This gear sits on a servo motor's shaft and drives the elbow joint of a robot arm. Distances run from the motor's flange face.
- Shaft: 24 mm diameter, shoulder at 3, end at 45, with an M8 thread in the end. Its key is 8 mm wide and stands 3 mm proud.
- Mating wheel: module 2, 88 teeth, 20° pressure angle, 18 mm wide, from 27 to 45. The axes are 113 mm apart.
- The motor goes in last, so this gear enters the mesh endways and blind.
- Room: 62 mm across, as far as 49, then 44 mm across as far as 52.
- Torque 9 N m rated and 23 N m peak, both ways, at up to 3800 rpm.
- Runs in grease.
- No pressing force may pass through the motor's bearings.
- 300 a year.

A centre distance of 113 with 88 teeth leaves 25 teeth. At 23 N m the tooth force is 23 / 0.025 = 920 N, or about 540 MPa on the flanks before load factors. The pitch line runs at 10 m/s, so accuracy matters.

I take tempered 42CrMo4, grind the bore, hob the teeth on it and nitride last. Nitriding hardens the flanks with little distortion, so they need no grinding.

The teeth are 21 wide and overlap the wheel at both sides. Their free end has a 2 mm chamfer that leads them into the mesh. A 38 mm hub reaches back to the shaft's shoulder. The whole gear is 43 long and ends 1 mm beyond the shaft, so a washer and screw can draw it home. The bore slides on, and the keyway runs right through.

The part in build123d (millimetres):

```python
"""J3 pinion. z = 0 is the free end of its teeth, 46 from the motor's flange face, and Z points back to the motor."""

import math
from dataclasses import dataclass
from functools import cache
from build123d import *

def polar(radius, angle, centre=(0, 0)):
    return (centre[0] + radius * math.cos(math.radians(angle)), centre[1] + radius * math.sin(math.radians(angle)))


def box_of(a0, a1, b0, b1):
    return [(a0, b0), (a1, b0), (a1, b1), (a0, b1)]


def point(side, level, spot=(0, 0)):
    xyz = list(spot[:2])
    xyz.insert("XYZ".index(side[-1]), level)
    return Vector(*xyz)


@dataclass(frozen=True)
class Key:
    """DIN 6885 A. sunk: its depth in the shaft."""

    shaft: float
    width: float
    height: float
    sunk: float
    length: float

    @property
    def floor(self):
        return self.shaft / 2 - self.sunk

    @property
    def roof(self):
        return self.floor + self.height + 0.3


@dataclass(frozen=True)
class Gear:
    """A spur gear: teeth from z = 0 to face, then its hub."""

    module: float
    teeth: int
    face: float
    bore: float
    hub: float
    length: float
    key: Key = None

    @property
    def radius(self):
        return self.module * self.teeth / 2


SHOULDER = (150, 565)
UPPER_ARM = 870
POSE = {"J1": -75, "J2": 14, "J3": 52, "J4": -142.5, "J5": 42, "J6": -28}
BACKLASH = 0.04
LARGE_KEY = Key(32, 10, 8, 5, 40)
J3_KEY = Key(24, 8, 7, 4, 32)
SMALL_KEY = Key(14, 5, 5, 3, 20)
J1_PINION = Gear(2.5, 28, 26, 32, 50, 56, LARGE_KEY)
J3_PINION = Gear(2, 25, 21, 24, 38, 43, J3_KEY)
J4_PINION = Gear(1.5, 24, 16, 14, 26, 71, SMALL_KEY)
J5_PINION = Gear(1.5, 28, 16, 14, 26, 52, SMALL_KEY)
J6_PINION = Gear(1.5, 26, 16, 14, 26, 32, SMALL_KEY)
PINIONS = {"J1": J1_PINION, "J3": J3_PINION, "J4": J4_PINION, "J5": J5_PINION, "J6": J6_PINION}  # their teeth are chamfered, to slide into mesh
PLATE = 30
ELBOW_LUG_FACE = 117
PLANES = {"X": Plane.YZ, "Y": Plane.XZ, "Z": Plane.XY}
SUBTRACT = Mode.SUBTRACT


def outline(corners, radius=0, plane=Plane.XY):
    """A polygon with rounded corners; a corner's third number is its own radius."""
    if sum(p[0] * q[1] - q[0] * p[1] for p, q in zip(corners, corners[1:] + corners[:1])) < 0:
        corners = corners[::-1]
    with BuildSketch(plane, mode=Mode.PRIVATE) as sketch:
        Polygon(*[corner[:2] for corner in corners], align=None)
        for a, b, *own in corners:
            if size := own[0] if own else radius:
                fillet(sketch.vertices().sort_by_distance((a, b, 0))[0], size)
    return sketch.sketch.face()


def plane_at(axis, level):
    return Plane(point(axis, level), PLANES[axis].x_dir, PLANES[axis].z_dir)


def prism(axis, start, end, corners, radius=0, taper=0, grow=0, mode=Mode.ADD):
    """Extrudes an outline along an axis; taper narrows it toward its end."""
    face, way = outline(corners, radius, plane_at(axis, start)), point(axis, 1 if end > start else -1)
    if grow:
        face = Face(face.outer_wire().offset_2d(grow))
    return extrude(face if face.normal_at().dot(way) > 0 else -face, abs(end - start), taper=taper, mode=mode)


def turned(profile, axis="Z", spot=(0, 0), mode=Mode.ADD):
    """Revolves (radius, level) corners about an axis."""
    origin, way, out = point(axis, 0, spot), point(axis, 1), point(axis, 0, (1, 0))
    return revolve(outline(profile, 0, Plane(origin, out, out.cross(way))), Axis(origin, way), mode=mode)


def keyway(key, start, end):
    prism("Z", start, end, box_of(0, key.roof, -key.width / 2, key.width / 2), mode=SUBTRACT)


STOP_PAD = (36, 26, 6)


def broken(profile):
    """A profile whose corners with a third number are chamfered by it."""
    corners = []
    for before, (r, level, *size), after in zip(profile[-1:] + profile, profile, profile[1:] + profile[:1]):
        here = Vector(r, level)
        corners += [here + (Vector(*p[:2]) - here).normalized() * size[0] for p in (before, after)] if size else [here]
    return [(round(p.X, 4), round(p.Y, 4)) for p in corners]


def gap_flank(module, teeth, backlash, tip=1):
    """One side of a tooth gap as (radius, angle from the gap's middle): three points of the root fillet, then two more of the involute."""
    pitch, pressure = module * teeth / 2, math.radians(20)
    base, root = pitch * math.cos(pressure), pitch - 1.25 * module

    def on_flank(r):
        angle = math.acos(min(base / r, 1))
        return r, (math.pi / 2 + backlash) * module / 2 / pitch - (math.tan(pressure) - pressure) + math.tan(angle) - angle

    foot, floor = on_flank(root + 0.42 * module), 0.12 * module / pitch
    flank = [(root, floor), (root + 0.11 * module, 0.33 * floor + 0.67 * foot[1]), foot, on_flank(pitch), on_flank(pitch + tip * module)]
    return [(r, math.degrees(angle)) for r, angle in flank]


def gear_blank(gear):
    tip, hole = gear.radius + gear.module, gear.bore / 2
    hub = [(gear.hub / 2, gear.face), (gear.hub / 2, gear.length, 0.4)] if gear.hub else []
    lip = [(hole, 2), (hole - 2, 2), (hole - 2, 0)] if not gear.key else [(hole, 0, 0.4)]
    lead = (gear.module,) * (gear in PINIONS.values())
    return broken([(tip, 0, *lead), (tip, gear.face), *hub, (hole, gear.length, 0.4), *lip])


def toothed(module, teeth, backlash=BACKLASH, tip=1):
    """The face of a gear or spline, with a gap on its X axis."""
    flank, step = gap_flank(module, teeth, backlash, tip), 360 / teeth
    with BuildSketch(mode=Mode.PRIVATE) as wheel:
        with BuildLine():
            for k in range(teeth):
                rising = [polar(r, k * step + angle) for r, angle in flank]
                falling = [polar(r, (k + 1) * step - angle) for r, angle in flank]
                arcs = [Edge.make_three_point_arc(*side[i:i + 3]) for side in (rising, falling) for i in (0, 2)]
                add([*arcs, Edge.make_line(rising[-1], falling[-1]), Edge.make_line(falling[0], polar(flank[0][0], (k + 1) * step + flank[0][1]))])
        make_face()
    return wheel.sketch


@cache
def spur_gear(gear):
    with BuildPart() as wheel:
        with BuildSketch():
            add(toothed(gear.module, gear.teeth))
            Circle(gear.radius - 2 * gear.module, mode=SUBTRACT)
        extrude(amount=gear.face)
        if gear in PINIONS.values():
            turned([(gear.radius, 0), (gear.radius + 2 * gear.module, 0), (gear.radius + 2 * gear.module, 2 * gear.module)], mode=SUBTRACT)
        turned([(min(r, gear.radius - 1.5 * gear.module), z) for r, z in gear_blank(gear)])
        if gear.key:
            keyway(gear.key, 0, gear.length)
    return wheel.part


BASE = Pos(0, 0, PLATE) * Rot(0, 0, 180)
TURRET = BASE * Rot(0, 0, POSE["J1"])
J2_FRAME = TURRET * Pos(SHOULDER[0], 0, SHOULDER[1])
ARM = J2_FRAME * Rot(0, POSE["J2"], 0)
J3_FRAME = ARM * Pos(0, 0, UPPER_ARM)
ELBOW = J3_FRAME * Rot(0, -POSE["J3"], 0)


def on_flank(inner, outer, hand):
    """Places a rubber pad elsewhere on the arm; this gear doesn't use it."""
    along = (point("Y", 0, outer) - point("Y", 0, inner)).normalized()
    return ELBOW * Plane(point("Y", ELBOW_LUG_FACE - STOP_PAD[1] / 2, outer) - along * (STOP_PAD[0] / 2 + 8), along, along.cross(Vector(0, hand, 0))).location


result = spur_gear(J3_PINION)
```
